Inside a robot arm, a harness must be held beside a joint so that only its free length flexes. Two places need the same holder.

- Mounting: a flat metal face with two M4 threads, 14 mm apart. Heads are 7 mm across, and a key comes from straight above.
- The bundle is 14 or 16 mm across and runs square to the line through the screws.
- Its underside lies 14 mm above the mounting face. It is tied at a point 29 mm out from the screw line.
- The tie is a common cable tie up to 4.8 mm wide, and it must not slip along the bundle's direction.
- Allow 20 N at the tie, towards or away from the mounting face.
- 4,000 a year.

Two levels, 14 mm apart, joined by a strip: that is a sheet part with two bends. I laser-cut it from 2 mm DC01, which bends well, and zinc plate it.

The foot is a 23 x 9 mm rounded bar with two 4.5 mm holes. From it a 12 mm wide strip runs out, rises 13 mm from the screw line, and turns outwards again as a tab whose top is 14 mm up. The step starts beyond the screw heads, so the key stays free. Both bends have a 2 mm inside radius, equal to the sheet.

The tab ends 36 mm out. Notches 5 mm wide and 1.5 mm deep on both edges, centred 29 mm out, keep the tie in place.

20 N at the tie bends the strip beside the screw heads with 20 x 25.5 = 510 N mm. On a 12 x 2 mm section that is 64 MPa, well under the steel's yield.

CAD program (CadQuery, mm):

```python
"""Stepped cable bracket."""

import cadquery as cq

AXIS = (0, 0)
CLEAR = {3: 3.4, 4: 4.5, 5: 5.5, 6: 6.6, 10: 11}


def turned(points, at, toward):
    """Points or circles moved to at, with their first axis along the unit vector toward."""
    c, s = toward
    return [(at[0] + c * p[0] - s * p[1], at[1] + s * p[0] + c * p[1], *p[2:]) for p in points]


class Bracket:
    def __init__(self, t, width, screw, pitch, foot, reach, height, tip=0):
        self.t, self.width, self.screw, self.pitch = t, width, screw, pitch
        self.foot, self.reach, self.height, self.tip = foot, reach, height, tip


BRACKETS = dict(Stepped=Bracket(2, 12, 4, 14, 9, 13, 14, 36), Tube=Bracket(2, 12, 4, 14, 9, 31, 30))
TIE_NOTCH = (7, 5, 1.5)  # from the tip, wide, deep


def foot_screws(kind, at=AXIS, toward=(1, 0)):
    return turned([(0, way * BRACKETS[kind].pitch / 2) for way in (1, -1)], at, toward)


def angle_section(length, height, t):
    """An L in XZ: one leg on z = 0 from x = -length to the corner at the origin, the other upright; bent to an inside radius of t."""
    return (
        cq.Workplane("XZ")
        .moveTo(-length, 0)
        .lineTo(-2 * t, 0)
        .tangentArcPoint((0, 2 * t), relative=False)
        .lineTo(0, height)
        .lineTo(-t, height)
        .lineTo(-t, 2 * t)
        .tangentArcPoint((-2 * t, t), relative=False)
        .lineTo(-length, t)
        .close()
    )


kind = "Stepped"

b, (back, wide, deep) = BRACKETS[kind], TIE_NOTCH
rise = b.height / 2 if b.tip else b.height

bracket = cq.Workplane("XY").slot2D(b.pitch + b.foot, b.foot, 90).extrude(b.t)
bracket = bracket.union(
    angle_section(b.reach, rise, b.t).extrude(b.width / 2, both=True).translate((b.reach, 0, 0))
)
if b.tip:
    bracket = bracket.union(
        angle_section(b.tip - b.reach + b.t, rise, b.t)
        .extrude(b.width / 2, both=True)
        .rotate((0, 0, 0), (0, 1, 0), 180)
        .translate((b.reach - b.t, 0, b.height))
    )

screws = cq.Workplane("XY").pushPoints(foot_screws(kind)).circle(CLEAR[b.screw] / 2).extrude(b.height)
notches = (
    cq.Workplane("XY")
    .pushPoints([(b.tip - back, y, b.height) if b.tip else (b.reach, y, b.height - back) for y in (-b.width / 2, b.width / 2)])
    .box(wide, 2 * deep, wide)
)

result = bracket.cut(screws).cut(notches)
```
